- 400 a year, for the upper deck of a small quadcopter used outdoors.
- Datum: centre of the craft, x left, y rearward, mm.
- It rests on eight posts with M2 threads: (±12.5, -63.5), (±12, -26.6), (±9.1, 18.4), (±11, 57).
- A battery presses on it with 7.6 N near y 14, an action camera with 3.4 N near y -37.4.
- A flight camera 20 wide pivots at y -51.5, 10.7 below the deck. Tilted, its front corner rises 14.1 above the pivot.
- Camera sides end in tabs 4 x 2 at (±12.5, -41).
- Side covers locate on the deck. Each has two triangular pockets at y ±14, 8.4 wide at x 14.85, with the tip at x 18.65.
- A 15 mm battery strap passes down each side at y 0.
- The neck of an antenna holder slides in from the tail, 10.8 wide at y 56.3 and 14.4 at y 61.3.
- Cable ties pass at (±7, 34).

The load is light. With 7.6 N in the middle of the 45 mm span between posts, a deck 2 mm thick and 26.6 mm wide sees 86 / 17.7 = 5 MPa. So 2 mm phenolic laminate is enough, routed and drilled in one plane.

The tilted camera rises past the deck, so the front is split into two legs with 20.6 mm between them where it swings. The slots for the camera sides lie behind the roots of these legs, where the deck is whole.

Four pointed ears with rounded tips reach x = 17.9 mm and lie in the pockets of the covers with 0.7 mm to spare at the tip. They locate the covers without screws. Between the ears the edge steps in to 13.3 mm, which leaves the strap its way down.

The notch at the tail widens rearward, so the antenna holder can slide in. Tie slots are 11 x 2.8 mm. Four windows are cut along the centreline, and the upper edge has a 0.3 mm chamfer.

The part in FreeCAD (millimetres):

```python
"""Top plate."""

import math

import FreeCAD as App
import Part
from FreeCAD import Vector

TOP_T = 2
EDGE_BREAK = 0.3  # chamfer round the upper face
M2_CLEAR = 2.2
NOSE_POST, FRONT_POST, TAIL_POST = (12.5, -63.5), (12, -26.6), (11, 57)
MID_POST = (9.1, 18.4)
POSTS = (NOSE_POST, FRONT_POST, MID_POST, TAIL_POST)
FLOOR_HALF = 15.2
SWING_HALF = 10.3  # the corners of the tilted 20 mm flight camera rise between the legs
DECK_HALF, DECK_SHOULDER = 13.3, 14.5
EAR_X, EAR_Y, EAR_HALF = 18.2, 14, 5.4  # four pointed ears that lie in the pockets of the side covers
LEG_INNER, LEG_END, BRIDGE_Y = 9.6, -66.4, -44.7
DECK_END, DECK_NOTCH_Y = 60.5, 56
EAR_ROOT = (13.7, 19)
LEG_EDGE = [  # round the left leg
    (SWING_HALF, -60.4, 4), (LEG_INNER, -62.6, 4), (LEG_INNER, LEG_END, 2.7), (FLOOR_HALF, LEG_END, 2.7), (15, -38.5, 8), (DECK_SHOULDER, -35.5, 8)]
TOP_OUTLINE = [
    (7.2, BRIDGE_Y + 0.7, 1.5), (SWING_HALF, -46.2, 1.5), *LEG_EDGE,
    (DECK_SHOULDER, -24, 3), (DECK_HALF, -EAR_Y - EAR_HALF, 1.2), (EAR_X, -EAR_Y, 0.8), (DECK_HALF, -EAR_Y + EAR_HALF, 1.2),
    (DECK_HALF, EAR_Y - EAR_HALF, 1.2), (EAR_X, EAR_Y, 0.8), (*EAR_ROOT, 1.2), (12.6, 38, 20),
    (15, 52, 10), (15, DECK_END, 2), (7.8, DECK_END, 1.2), (6, DECK_NOTCH_Y, 1.5)]
DECK_WINDOWS = [(-34, 10, 10, 2.5), (-18.5, 11, 7, 2.5), (20.5, 3.6, 33, 1.7), (44.5, 7, 8, 2.5)]  # y, width, length, corner
TIE_SLOT_AT, TIE_SLOT_L, TIE_SLOT_W = (7, 34), 11, 2.8  # for the cable ties
CAMERA_GAP = 20.2  # for a 20 mm flight camera
CHEEK_FLANGE_T = 1.4
CAGE_T = 2
CAGE_X = CAMERA_GAP / 2 + CHEEK_FLANGE_T
DECK_TAB_Y, TAB_L = -41, 4  # the deck's slot lies behind the root of its leg
TAB_SIDE_PLAY, TAB_END_PLAY = 0.15, 0.1  # the sides of a tab are the uncut faces of the sheet
TAB_SLOT_W, TAB_SLOT_L = CAGE_T + TAB_SIDE_PLAY, TAB_L + TAB_END_PLAY
SLOT_RELIEF_R, SLOT_RELIEF_INSET = 0.5, 0.3  # clear the corners of a slot for its square tab


def both_sides(half):
    """A whole outline from its half on +x."""
    return [*half, *((-x, y, r) for x, y, r in reversed(half) if x)]


def pair(at):
    """A place on the left side, and its twin on the right."""
    return [at, (-at[0], at[1])]


def prism(arcs):
    """A solid of the plate's thickness, its outline three-point arcs joined by lines."""
    edges = []
    for i, (start, middle, end) in enumerate(arcs):
        following = arcs[(i + 1) % len(arcs)][0]
        edges.append(Part.Arc(start, middle, end).toShape())
        edges.append(Part.LineSegment(end, following).toShape())
    return Part.Face(Part.Wire(edges)).extrude(Vector(0, 0, TOP_T))


def rounded(corners):
    """A solid through corners (x, y, radius)."""
    arcs = []
    for i, (x, y, radius) in enumerate(corners):
        corner = Vector(x, y, 0)
        back = (Vector(*corners[i - 1][:2], 0) - corner).normalize()
        ahead = (Vector(*corners[(i + 1) % len(corners)][:2], 0) - corner).normalize()
        half_angle = back.getAngle(ahead) / 2
        setback = radius / math.tan(half_angle)
        inward = (back + ahead).normalize()
        arcs.append((
            corner + back * setback,
            corner + inward * (radius / math.sin(half_angle) - radius),
            corner + ahead * setback))
    return prism(arcs)


POST_HOLES = [at for post in POSTS for at in pair(post)]
DECK_SLOTS = pair((CAGE_X + CAGE_T / 2, DECK_TAB_Y))


def tie_slot():
    """A round-ended slot along y."""
    r = TIE_SLOT_W / 2
    y = TIE_SLOT_L / 2 - r
    return prism([
        (Vector(r, y, 0), Vector(0, y + r, 0), Vector(-r, y, 0)),
        (Vector(-r, -y, 0), Vector(0, -y - r, 0), Vector(r, -y, 0))])


def tab_slot():
    """The slot for a tab of a cage side, with relieved corners."""
    x, y = TAB_SLOT_W / 2, TAB_SLOT_L / 2
    reach = SLOT_RELIEF_INSET + math.sqrt(SLOT_RELIEF_R**2 - SLOT_RELIEF_INSET**2)
    bulge = SLOT_RELIEF_R / math.sqrt(2) - SLOT_RELIEF_INSET
    arcs = []
    for sx, sy in ((1, 1), (-1, 1), (-1, -1), (1, -1)):
        arc = [
            Vector(sx * x, sy * (y - reach), 0),
            Vector(sx * (x + bulge), sy * (y + bulge), 0),
            Vector(sx * (x - reach), sy * y, 0)]
        arcs.append(arc if sx == sy else arc[::-1])
    return prism(arcs)


def break_edge(part):
    """Chamfers the outline of a plate's upper face."""
    return part.makeChamfer(EDGE_BREAK, [e for e in part.Edges if e.CenterOfMass.z > TOP_T - 0.01])


plate = break_edge(rounded(both_sides(TOP_OUTLINE)))

openings = []
for y, width, length, corner in DECK_WINDOWS:
    openings.append(rounded([
        (width / 2, y - length / 2, corner), (width / 2, y + length / 2, corner),
        (-width / 2, y + length / 2, corner), (-width / 2, y - length / 2, corner)]))
for x, y in pair(TIE_SLOT_AT):
    openings.append(tie_slot().translated(Vector(x, y, 0)))
for x, y in DECK_SLOTS:
    openings.append(tab_slot().translated(Vector(x, y, 0)))
for x, y in POST_HOLES:
    openings.append(Part.makeCylinder(M2_CLEAR / 2, TOP_T, Vector(x, y, 0)))

result = plate.cut(openings)
Part.show(result)
```
